- Holds the motor in a robot arm's joint, and keeps the gear's grease out of it.
- Datum: motor-side face of a 7 mm web in the joint's housing; plus is away from the gear.
- The web has a 66 mm bore, four M3 threads on Ø81.5 and a Ø3 dowel on Ø75 standing 3.5 mm proud. The housing is Ø89 for the first 2.5 mm from the web, then widens to Ø103 to let the arm's harness pass the motor; its open end is Ø92.
- Stator: Ø76, from 7.5 to 31.5 mm, with Ø67 windings 3 mm longer each way. It gets hot.
- Front bearing: Ø32 × 7, from −3 mm, pushed by a wave spring 1.5 mm high as fitted. Beyond that, a shaft seal 20 × 28 × 4.
- The gear's spinning hub ends at −8 mm, and has a Ø34 recess in that end, down to −10 mm.
- An end shield and brake close the motor at 36.5 mm, with three M3 × 16 screws that pass 9 mm of them, and a dowel.
- Torque: 2.7 Nm peak. The gear must run true to the web's bore.
- 300 a year.

Seal, spring, bearing and stator share one axis and get larger toward the open end. So I make one stepped cup, turned from 6061 bar, with all those bores cut from that end: 28, 32 and 76.06 mm. The pilot on the other end must then run true to them. Aluminium also leads the stator's heat into the housing's web.

The pilot is 65.98 mm, only 0.02 mm under the web's bore, because it centres the gear's input. A Ø32 nose reaches past it to −9.5 mm and holds the seal. Its tip lies 1.5 mm deep in the hub's recess, 0.5 mm short of the hub. That saves 2 mm of the joint's length.

The wall round the stator is 6 mm thick, and four 3.4 mm holes run through it for long screws into the web. The whole motor therefore comes out from the open end. Three M3 threads between them hold the end shield, so the motor stays together on the bench. One dowel hole clocks the support on the web; another holds the dowel for end shield and brake.

The part in OpenSCAD (millimetres):

```openscad
// Large stator support. z starts at the joint's output face and runs away from the gear; the brief's datum lies at z = 53.

$fn = 192;
eps = 0.01;

PITCH = 0.5;  // M3
CORE = 2.5;  // tap drill
CLEAR = 3.4;
GEAR_SLIP = 0.02;  // of the pilots that centre a strain wave gear: fine bored H6, and finish turned to IT6
BOND = 0.06;  // play of a bonded seat
DOWEL_PRESS = 0.02;  // a dowel's hole is reamed so much under size
LEAD = 0.5;  // lead-in chamfer

// sizes of screws: thread, length, count, bolt circle
spline = [36, 46];
spline_screws = [4, 16, 16, 75];
web = 7;
web_bore = 66;
input_seal = [28, 4];
support_d = 88;
support = [57, 89.5];
motor_screws = [3, 16, 3, 82];
tie_screws = [3, 50, 4, 81.5];
tie_angle = 45;
stator_d = 76;
stator = [60.5, 84.5];
winding_d = 67;
ball = [20, 32, 7, 23.8];  // bearings 6804
balls = [50, 85.5];

WAVE_SPRING = 1.5;  // the spring as fitted
MOTOR_GRIP = 9;  // end shield and brake flange under a screw
web_top = spline[1] + web;
seal_z = balls[0] - WAVE_SPRING - input_seal[1];
MOTOR_ANGLE = 30;
CLOCK_PIN = 3;
SPLINE_PIN = 14;
BRAKE_PIN = 14;
BRAKE_PIN_ANGLE = 240;
PIN_PLAY = 0.1;

// Places on a bolt circle.
module ring(count, circle, z = 0, start = 0) {
    for (k = [0 : count - 1])
        rotate([0, 0, start + 360 * k / count])
            translate([circle / 2, 0, z])
                children();
}

function plain(p) = [p[0] / 2, p[1]];
function toward(here, side, c) = here + (side - here) / norm(side - here) * c;

// The outline of a turned piece, through corners [diameter, z] or [diameter, z, chamfer].
function half_section(points) = let (n = len(points)) [
    for (k = [0 : n - 1])
        let (p = points[k], here = plain(p))
            if (len(p) > 2)
                each [
                    for (i = [n - 1, 1])
                        toward(here, plain(points[(k + i) % n]), p[2])
                ]
            else
                here
];

module turned(points) {
    rotate_extrude()
        polygon(half_section(points));
}

function drill_point(d) = d / 2 / tan(59);

// A blind hole that ends in the drill's point.
module drilled(d, depth) {
    turned([[0, eps], [d, eps], [d, -depth], [0, -depth - drill_point(d)]]);
}

// A blind thread for a screw that goes in so far.
module tapped(m, screw_in) {
    thread = screw_in + 1.5 * PITCH;
    core = screw_in + 3.5 * PITCH;
    turned([
        [0, eps], [m, eps], [m, -thread], [CORE, -thread],
        [CORE, -core], [0, -core - drill_point(CORE)]
    ]);
}

module through(d, depth) {
    translate([0, 0, -depth - eps])
        cylinder(d = d, h = depth + 2 * eps);
}

floor_z = support[0];
top = support[1];
seal_d = input_seal[0];
seal_width = input_seal[1];
face = spline[1] + 0.8;
seat = ball[1];
pilot = web_bore - GEAR_SLIP;
boss = seal_d + 4;
lip = ball[0] + 2;

difference() {
    turned([
        [lip, seal_z - 1], [boss, seal_z - 1, 0.3], [boss, face],
        [pilot, face, LEAD], [pilot, web_top],
        [support_d, web_top, LEAD], [support_d, top, LEAD],
        [stator_d + BOND, top, LEAD], [stator_d + BOND, stator[0]],
        [winding_d + 1, stator[0]], [winding_d + 1, floor_z],
        [seat, floor_z, LEAD], [seat, seal_z + seal_width],
        [seal_d, seal_z + seal_width, 0.3], [seal_d, seal_z], [lip, seal_z]
    ]);

    // For the long screws that hold the motor on the web, from the cap end.
    ring(tie_screws[2], tie_screws[3], top, tie_angle)
        through(CLEAR, top - web_top);

    // Between two of the circular spline's screws; it clocks the spline and the motor.
    ring(1, spline_screws[3], web_top)
        rotate([180, 0, 0])
            drilled(CLOCK_PIN + PIN_PLAY, (SPLINE_PIN - web) / 2 + 1);

    ring(motor_screws[2], motor_screws[3], top, MOTOR_ANGLE)
        tapped(motor_screws[0], motor_screws[1] - MOTOR_GRIP);

    // Pressed into the stator support; it clocks the end shield and the brake.
    ring(1, motor_screws[3], top, BRAKE_PIN_ANGLE)
        drilled(CLOCK_PIN - DOWEL_PRESS, BRAKE_PIN - MOTOR_GRIP + 1);
}
```
